Upper body of a small floor robot, covering its works. Datum: floor under the centre, front −y, mm.
- Base: rim radius 122.9 up to z 15.5; six screw seats, z 42, at (±52, −93), (±113, −5), (±54, 99).
- Front band: replaces the wall to ±65°; rests at z 51.9; four 5.5 posts pass at ±24°, ±59°, radius 118.3.
- Dust bin: 90 × 118.8, corners 10, about (0, 10.8); hangs at z 52.5, where the lid also seats.
- Lid latches: at (±50, −70.6), and on radius 96.7, 27° off the rear; catch at z 46.3.
- Tank face: z 50.4; 3 mm seals at (0, −82.3) and (20.5, −90), squeezed 15%; screws (±21, −105.2), (±28, −60); 40.6 cap above.
- Board face z 44, screws (±15, 77), (−11, 111); 12.6 button at (0, 80.8); rear charging axis z 47.6.
- Brush spindles (±70, −63), tops z 37.7, may lift 1.
- Mist disc's two leads: run along y, held at (61, −20) and (61, −58), z 47.5.
- Spilt water, knocks; 200,000 yearly.

So many seats at fixed heights, 200,000 times a year, call for one injection moulding. ABS takes knocks and gives a good visible surface. The skin is 1.8 mm thick and its side wall leans in by 0.8° for release.

Most of the rest hangs from that skin. The six screw posts are cored right up to it, because a solid post would leave a sink mark on top. They are about 5.5 mm across at the tip and end at z 42 on the base.

Under the cap is a closed dish, open only at the filler and the mist outlet. A kerb round the mist outlet keeps spills off the disc, so they run to the filler. The sealing faces lie at z 52.95, which squeezes 3 mm rings to 2.55 mm.

Two hollow posts end at z 38.5, 0.8 mm over the brush spindles, and back them when a brush is screwed on. A lip stays behind each seam of the front band. The charging port needs a slide in the mould.

The part in CadQuery (millimetres):

```python
"""Top shell."""

import math
import cadquery as cq

BODY_R = 125
WALL = 1.8
DRAFT = 0.8
RIM_Z = 14  # lower edge of shell and band
CROWN_R = 2200  # the whole top is a flat dome
DECK_Z, WING_Z, CHANNEL_Z = 59.5, 57.3, 55.9  # apex of the deck's, the wings' and the channels' dome
CHANNEL_R = (105, 113.5)
FLANK_FOOT = (150, 33.5, 93.7)  # x, y and radius of the arc where the deck's bevel meets a wing
FLANK_TOP = (147.5, 38.5, 97.7)  # the same for its upper edge
DECK_R = 115  # the deck's front edge
BAND_ANGLE, SEAM_ANGLE = 65, 66.2  # from the front: the band's end, the side wall's end
LEDGE_Z, LEDGE_R = 51.9, 122.4  # the band lies on this ledge
LID_R, LID_FRONT, LID_GAP = 96.7, -70.6, 0.35
LID_SEAT_Z = 52.5
BADGE = (0, -82.5)
BADGE_R, BADGE_GAP, BADGE_GROOVE, BEAD_H, NOTCH_R = 22.4, 0.5, 0.6, 0.4, 29  # the bead round the cap, and the groove outside it
CAP_R, CAP_GAP, CAP_T = 20.3, 0.4, 1.5
DISH_Z, DISH_WALL = 54.9, 1.4  # the closed dish under the cap
REAR_RECESS_W, REAR_RECESS_DEPTH = 56, 2.5  # in the rear wall, round the charging port
REAR_RECESS_Z = 22
BUTTON = (0, 80.8)
BUTTON_D = 12.6
SCOOP, SCOOP_R = (0, 84), 20
LATCH_X, LATCH_ANGLE = 50, 27  # lid's latches: two on its front edge, two on its rear arc
LATCH_W = 8
CATCH_Z = 46.3
LATCH_SLOTS = (13, 13, 2.6, 2.6)  # long for the front latches, which swing back and free as the lid is raised by its scoop
SMALL, LARGE = 2.3, 2.6  # self-tapping screws
PILOT = {SMALL: 1.8, LARGE: 2.05}
BOSS = {SMALL: 4.7, LARGE: 5.4}
SHELL_POSTS = [(s * x, y) for x, y in ((52, -93), (113, -5), (54, 99)) for s in (1, -1)]
BAND_POST_R, BAND_POST_ANGLES = 118.3, (-59, -24, 24, 59)
POST_Z = 42
BASE_RIM_Z = 15.5
BRUSHES = [(70, -63), (-70, -63)]
PULLEY_TOP_Z = 37.7
KEEPER_D, KEEPER_Z = 7.4, PULLEY_TOP_Z + 0.8  # a post of the shell backs each spindle while its brush is screwed on
BIN = (0, 10.8)
BIN_SIZE = (90, 118.8)
BIN_CORNER = 10
TANK_WALL = 1.4
TANK_TOP_Z = 49
TANK_FACE_Z = TANK_TOP_Z + TANK_WALL
TANK_SCREWS = [(21, -22.7), (-21, -22.7), (28, 22.5), (-28, 22.5)]
NOZZLE_R, NOZZLE_ANGLE, NOZZLE_SIZE = 21.8, -20, (2.4, 6)  # a gap in the bead: the mist rises through it, and a fingernail lifts the cap there
DISC_D = 16
SEAL_H = 3
CLAMP_Z = TANK_FACE_Z + 0.85 * SEAL_H
FILLER, FILLER_D, GROMMET_D = (0, 0.2), 16, 19.2  # on the cap's axis, which leans with the deck
BOARD_TOP_Z = 44
BOARD_SCREWS = [(15, 77), (-15, 77), (-11, 111)]
JACK = (0, 108.5)
JACK_AXIS = 3.6
JACK_HOLE_D = 8.6
WIRE_D = 1.2
MIST_FORKS = [(61, -20, 47.5), (61, -58, 47.5)]


def polar(r, angle):
    return r * math.cos(math.radians(angle)), r * math.sin(math.radians(angle))


def shifted(points, by):
    return [(x + by[0], y + by[1]) for x, y in points]


def dome(apex, r):
    """Height of a dome of the top at radius r."""
    return apex - CROWN_R + math.sqrt(CROWN_R**2 - r**2)


def wall_r(z):
    """Outer radius of the side wall at height z."""
    return BODY_R - (z - RIM_Z) * math.tan(math.radians(DRAFT))


NOZZLE = polar(NOZZLE_R, NOZZLE_ANGLE)  # from the badge's middle
NOZZLE_AT, FILLER_AT = shifted([NOZZLE, FILLER], BADGE)


def outline(*points, at=(0, 0)):
    """A closed upright profile through the points (radius, z). A pair of points is an arc through the first to the second."""
    profile = cq.Workplane("XZ", origin=(*at, 0)).moveTo(*points[0])
    for step in points[1:]:
        if isinstance(step[0], tuple):
            profile = profile.threePointArc(*step)
        else:
            profile = profile.lineTo(*step)
    return profile.close()


def rectangle(size, at=(0, 0), corner=0, grow=0, turn=0):
    sketch = cq.Sketch().rect(size[0] + 2 * grow, size[1] + 2 * grow)
    if corner:
        sketch = sketch.vertices().fillet(corner + grow)
    return sketch.moved(cq.Location((*at, 0), (0, 0, 1), turn))


def turned(*points, at=(0, 0)):
    """Revolves a profile of (radius, z) about the upright through at."""
    return outline(*points, at=at).revolve(360, (0, 0, 0), (0, 1, 0))


def prism(sketch, z0, z1, draft=DRAFT):
    """Extrudes a sketch from z0 to z1, up or down, narrowing by the draft."""
    return cq.Workplane(origin=(0, 0, z0)).placeSketch(sketch).extrude(z1 - z0, taper=draft)


def post(d, z0, z1, at=((0, 0),), draft=DRAFT):
    """Round posts or holes, d across at z0 and narrowing by the draft toward z1."""
    high = abs(z1 - z0)
    tip = d / 2 - high * math.tan(math.radians(draft))
    way = cq.Vector(0, 0, math.copysign(1, z1 - z0))
    solids = []
    for x, y in at:
        foot = cq.Vector(x, y, z0)
        if draft:
            solids.append(cq.Solid.makeCone(d / 2, tip, high, foot, way))
        else:
            solids.append(cq.Solid.makeCylinder(d / 2, high, foot, way))
    return cq.Workplane(obj=cq.Compound.makeCompound(solids))


def pilots(screw, z0, z1, at):
    """Cored holes for self-tapping screws, with a lead-in at z0."""
    return post(PILOT[screw] + 0.05, z0, z1, at, 0.55).union(post(PILOT[screw] + 0.65, z0, z0 + 0.45, at, 45))


def ribs(lines, thick, z0, z1):
    """Straight ribs along lines (from, to), rooted at z0."""
    plan = cq.Sketch()
    for a, b in lines:
        turn = math.degrees(math.atan2(b[1] - a[1], b[0] - a[0]))
        middle = cq.Location(((a[0] + b[0]) / 2, (a[1] + b[1]) / 2, 0), (0, 0, 1), turn)
        plan = plan.push([middle]).rect(math.dist(a, b), thick)
    return prism(plan, z0, z1, 0.6 if abs(z1 - z0) > 3 else 0)


def fork(at, root):
    """A slotted rib, hanging from that height, in which hot melt holds two leads that run along y."""
    x, y, z = at
    slot = prism(rectangle((2 * WIRE_D + 0.4, 3), (x, y)), z - 2.5, z + 0.8, 2)
    return ribs([((x - 3, y), (x + 3, y))], 1.5, root, z - 2.4).cut(slot)


def rays(r0, r1, angles, at=(0, 0)):
    return [shifted([polar(r0, a), polar(r1, a)], at) for a in angles]


def dome_arc(apex, r0, r1):
    return ((r0 + r1) / 2, dome(apex, (r0 + r1) / 2)), (r1, dome(apex, r1))


def flank_ring(share, grow, drop):
    """A section of the deck's bevel: share 0 is its foot on the wing, 1 its edge on the deck."""
    x, y, r = (a + (b - a) * share for a, b in zip(FLANK_FOOT, FLANK_TOP))
    apex = WING_Z + (DECK_Z - WING_Z) * share - drop
    middle = cq.Vector(x, y, apex - (x * x + y * y + r * r) / (2 * CROWN_R))
    return cq.Wire.makeCircle(r + grow, middle, cq.Vector(x, y, CROWN_R))


def wing_hollows(inset):
    """What the two wings, with their channels and rims, take off the deck's dome."""
    wing, channel = WING_Z - inset, CHANNEL_Z - inset
    r0, r1 = CHANNEL_R[0] - 0.7 * inset, CHANNEL_R[1] + 0.7 * inset
    edge = wall_r(dome(WING_Z, BODY_R)) - inset
    hollow = turned(
        (20, dome(wing, 20)),
        dome_arc(wing, 20, r0 - 0.6),
        (r0 + 0.6, dome(channel, r0 + 0.6)),
        (r1 - 0.6, dome(channel, r1 - 0.6)),
        (r1 + 0.6, dome(wing, r1 + 0.6)),
        dome_arc(wing, r1 + 0.6, edge - 0.7),
        ((edge - 0.2, dome(wing, edge) - 0.2), (edge + 0.15, dome(wing, edge) - 0.9)),
        (edge + 5, dome(wing, edge) - 0.9),
        (edge + 5, 70),
        (20, 70),
    )
    bevel = cq.Solid.makeLoft([flank_ring(share, 0.8 * inset, inset) for share in (-1.3, 2.6)], True)
    return hollow.intersect(cq.Compound.makeCompound([bevel, bevel.mirror("YZ")]))


def skin(inset=0):
    """The body under the deck, the wings and the side wall; with an inset, the room inside them."""
    apex, low = DECK_Z - inset, RIM_Z - bool(inset)
    edge = wall_r(dome(DECK_Z, BODY_R)) - inset
    section = outline((0, apex), dome_arc(apex, 0, edge), (wall_r(low) - inset, low), (0, low))
    corner = section.vertices(cq.selectors.NearestToPointSelector((edge, 0, dome(apex, edge)))).vals()
    rounded = section.val().fillet2D(0.8, corner)
    body = cq.Workplane("XZ").newObject([rounded]).toPending().revolve(360, (0, 0, 0), (0, 1, 0))
    return body.cut(wing_hollows(inset))


def front_sector(angle):
    x, y = polar(2 * BODY_R, angle - 90)
    return cq.Sketch().polygon([(0, 0), (-x, y), (-x, -2 * BODY_R), (x, -2 * BODY_R), (x, y), (0, 0)])


def band_bed(inset):
    """What the front band's place takes off the body: the deck's rounded step, a ledge and a set-back wall."""
    step, ledge, z = DECK_R - inset, LEDGE_R - inset, LEDGE_Z - inset
    top = dome(DECK_Z - inset, step)
    shoulder = (step - 0.4, top + 0.2) if inset else ((step - 0.9, top - 0.2), (step - 0.4, top - 1.1))
    bed = turned((step - 1.9, top + 0.2), shoulder, (step, z), (ledge, z), (ledge + 0.5, 10), (140, 10), (140, 70), (step - 1.9, 70))
    return bed.intersect(prism(front_sector(SEAM_ANGLE + 0.45 * inset), 60, 10, 0.6))


def rear_recess(inset):
    """What the recess in the rear wall takes off the body."""
    low, half = REAR_RECESS_Z - inset, REAR_RECESS_W / 2 + inset
    top = dome(DECK_Z - inset, BODY_R - REAR_RECESS_DEPTH)
    foot, edge = (wall_r(z) - REAR_RECESS_DEPTH - inset for z in (low, top))
    y = math.sqrt((BODY_R - REAR_RECESS_DEPTH) ** 2 - (REAR_RECESS_W / 2) ** 2) - 0.3 * inset
    recess = turned((edge - 1, top + 0.15), ((edge - 0.3, top - 0.15), (edge, top - 0.9)), (foot, low), (140, low), (140, 70), (edge - 1, 70))
    sides = cq.Sketch().polygon([(half - 5, y - 5), (half + 15, y + 15), (-half - 15, y + 15), (5 - half, y - 5), (half - 5, y - 5)])
    return recess.intersect(prism(sides, 60, 10, 0.6))


# touches the deck over the badge's middle
BADGE_PLANE = cq.Plane(origin=(*BADGE, dome(DECK_Z, BADGE[1])), xDir=(1, 0, 0), normal=(0, BADGE[1], CROWN_R))


def nozzle_outline(grow=0):
    return rectangle(NOZZLE_SIZE, NOZZLE_AT, 0.5, grow, NOZZLE_ANGLE)


def badge_dish(body):
    """The bead, and the dish that the cap lies in: what is spilt there runs into the tank."""
    bore_r, edge = CAP_R + CAP_GAP, BADGE_R + BADGE_GAP
    inner = bore_r + 0.15
    groove = turned((0, -BADGE_GROOVE), (edge - 0.1, -BADGE_GROOVE), (edge + 0.3, 1), (0, 1))
    bead = turned((inner, -1), (inner + 0.02, -0.4), (((inner + BADGE_R) / 2, BEAD_H - 0.05), (BADGE_R - 0.02, -0.4)), (BADGE_R, -1))
    place = cq.Location(BADGE_PLANE)
    seats = (  # under the cap
        prism(nozzle_outline(0.9), DISH_Z - 0.5, DISH_Z + 0.8, 0)  # a kerb keeps spills off the disc
        .intersect(post(2 * bore_r + 1, DISH_Z - 1, 60, [BADGE], 0))
        .union(ribs(rays(bore_r - 4, bore_r + 0.5, range(45, 360, 90), BADGE), 1.2, DISH_Z - 0.5, DISH_Z + 2.4))
        .cut(cq.Workplane(BADGE_PLANE).workplane(offset=-CAP_T).circle(30).extrude(10))
    )
    return (
        body.cut(post(2 * bore_r + 0.1, 60, DISH_Z, [BADGE], 0.6))
        .cut(cq.Workplane(obj=groove.val().moved(place)))
        .union(cq.Workplane(obj=bead.val().moved(place)))
        .union(seats)
        .cut(post(FILLER_D, CLAMP_Z, DISH_Z, [FILLER_AT], 0))
        .cut(post(FILLER_D + 0.6, CLAMP_Z, CLAMP_Z + 0.45, [FILLER_AT], 45))
        .cut(prism(nozzle_outline(), CLAMP_Z, 60, 0))
    )


def lid_outline(grow, corner):
    x, y, r = FLANK_FOOT
    return (
        cq.Sketch()
        .circle(LID_R + grow)
        .push([(x, y), (-x, y)])
        .circle(r + 0.15 - grow, mode="s")
        .push([(0, LID_FRONT - grow - 25)])
        .rect(300, 50, mode="s")
        .push([BADGE])
        .circle(NOTCH_R - grow, mode="s")
        .reset()
        .clean()
        .vertices()
        .fillet(corner)
    )


def lid_block(grow, z0, z1):
    """The lid's outline from z0 down to z1, narrowing by the draft."""
    shrink = (z0 - z1) * math.tan(math.radians(DRAFT))
    corner = 1 + grow / 2
    upper = lid_outline(grow, corner).moved(cq.Location((0, 0, z0)))
    lower = lid_outline(grow - shrink, corner - shrink).moved(cq.Location((0, 0, z1)))
    return cq.Workplane().placeSketch(lower, upper).loft(ruled=True)


LATCHES = [cq.Location((s * LATCH_X, LID_FRONT, 0), (0, 0, 1), -90) for s in (1, -1)] + [
    cq.Location((*polar(LID_R, 90 + s * LATCH_ANGLE), 0), (0, 0, 1), 90 + s * LATCH_ANGLE) for s in (1, -1)
]


def scoop(grow):
    """The finger scoop behind the lid."""
    floor, r = LID_SEAT_Z - grow, SCOOP_R + grow
    return turned((0, floor), (r - 8 - grow / 2, floor), ((r - 3.4, floor + 1.4), (r + 0.4, 58)), (r + 0.4, 62), (0, 62), at=SCOOP)


seat = LID_SEAT_Z - WALL

# the room inside, less all that hangs into it
room = (
    skin(WALL)
    .cut(band_bed(WALL))
    .cut(rear_recess(WALL))
    .cut(lid_block(LID_GAP + WALL + 0.1, 60, seat))
    .cut(scoop(WALL))
    .cut(post(2 * (CAP_R + CAP_GAP + WALL), 60, DISH_Z - DISH_WALL, [BADGE]))
    .cut(prism(nozzle_outline(DISH_WALL), 60, DISH_Z - DISH_WALL))
    .cut(post(GROMMET_D - 0.4, DISH_Z, CLAMP_Z, [FILLER_AT], 0))  # it bears on the grommet's flange
    .cut(turned((6.4, 60), (6.6, CLAMP_Z), (DISC_D / 2 - 0.2, CLAMP_Z), (DISC_D / 2, 60), at=NOZZLE_AT))  # it seals on the mist disc's ring
    .cut(post(KEEPER_D, LID_SEAT_Z, KEEPER_Z, BRUSHES, 0.6))
    .cut(post(BOSS[LARGE] + 0.5, 60, POST_Z, SHELL_POSTS, 0.6))
    .cut(post(BOSS[SMALL] + 0.3, 60, BOARD_TOP_Z, BOARD_SCREWS, 0.6))
    .cut(post(BOSS[SMALL] + 0.2, 60, TANK_FACE_Z, shifted(TANK_SCREWS, BADGE), 0.6))
)
for place in LATCHES:
    room = room.cut(prism(rectangle((1.4, LATCH_W + 2), (LID_GAP + 0.65, 0)).moved(place), LID_SEAT_Z, CATCH_Z, 0.6))
room = room.cut(ribs(rays(119, 123.6, (-14, 12, 36, 72, 108, 144, 168, 194)), 1.3, 55, 24))

# the band is the wall at the front; a lip stays behind each seam
band_room = turned((118, 10), (130, 10), (130, LEDGE_Z - WALL), (118, LEDGE_Z - WALL)).intersect(
    prism(front_sector(BAND_ANGLE - 2.4), 10, 60, 0.6)
)

shell = (
    skin()
    .cut(band_bed(0))
    .cut(rear_recess(0))
    .cut(room)
    .cut(band_room)
    .cut(post(2 * (wall_r(10) - WALL), 10, BASE_RIM_Z + 0.3))  # room for the base's rim
)
for angle in BAND_POST_ANGLES:
    shell = shell.cut(prism(rectangle((12, 5.9), polar(BAND_POST_R + 3.05, angle - 90), 2.9, turn=angle - 90), 45, LEDGE_Z + 0.01, 0))
shell = (
    shell.cut(lid_block(LID_GAP + 0.1, 60, LID_SEAT_Z))
    .cut(scoop(0))
    .cut(prism(rectangle(BIN_SIZE, BIN, BIN_CORNER, 0.25), seat - 1, LID_SEAT_Z + 1, 0))
)
for place, long in zip(LATCHES, LATCH_SLOTS):
    slot = rectangle((long, LATCH_W + 1), (LID_GAP - 0.05 - long / 2, 0)).moved(place)
    shell = shell.cut(prism(slot, seat - 1, LID_SEAT_Z + 0.01, 0))
for at in MIST_FORKS:
    shell = shell.union(fork(at, seat))
shell = shell.cut(post(BUTTON_D + 0.9, seat - 1, LID_SEAT_Z + 1, [BUTTON], 0))
shell = badge_dish(shell)
shell = shell.cut(post(KEEPER_D - 2.7, KEEPER_Z, seat, BRUSHES, 0.6))
shell = shell.union(post(BOSS[SMALL] + 0.1, LID_SEAT_Z, TANK_FACE_Z + 6, shifted(TANK_SCREWS[2:], BADGE), 0.6))  # these two stand up into the lid's hollow
for at in SHELL_POSTS:  # cored up to the skin, which would sink over a solid boss
    shell = shell.cut(pilots(LARGE, POST_Z, dome(CHANNEL_Z if abs(at[0]) > LID_R else DECK_Z, math.hypot(*at)) - WALL, [at]))
for at in BOARD_SCREWS:
    shell = shell.cut(pilots(SMALL, BOARD_TOP_Z, dome(DECK_Z, at[1]) - WALL if at[1] > LID_R else LID_SEAT_Z - 1.5, [at]))
shell = shell.cut(pilots(SMALL, TANK_FACE_Z, TANK_FACE_Z + 5.2, shifted(TANK_SCREWS, BADGE)))
shell = shell.cut(  # charging port
    cq.Workplane("XZ", origin=(JACK[0], BODY_R - REAR_RECESS_DEPTH, BOARD_TOP_Z + JACK_AXIS))
    .circle(JACK_HOLE_D / 2)
    .extrude(3.5, both=True)
)

result = shell
```
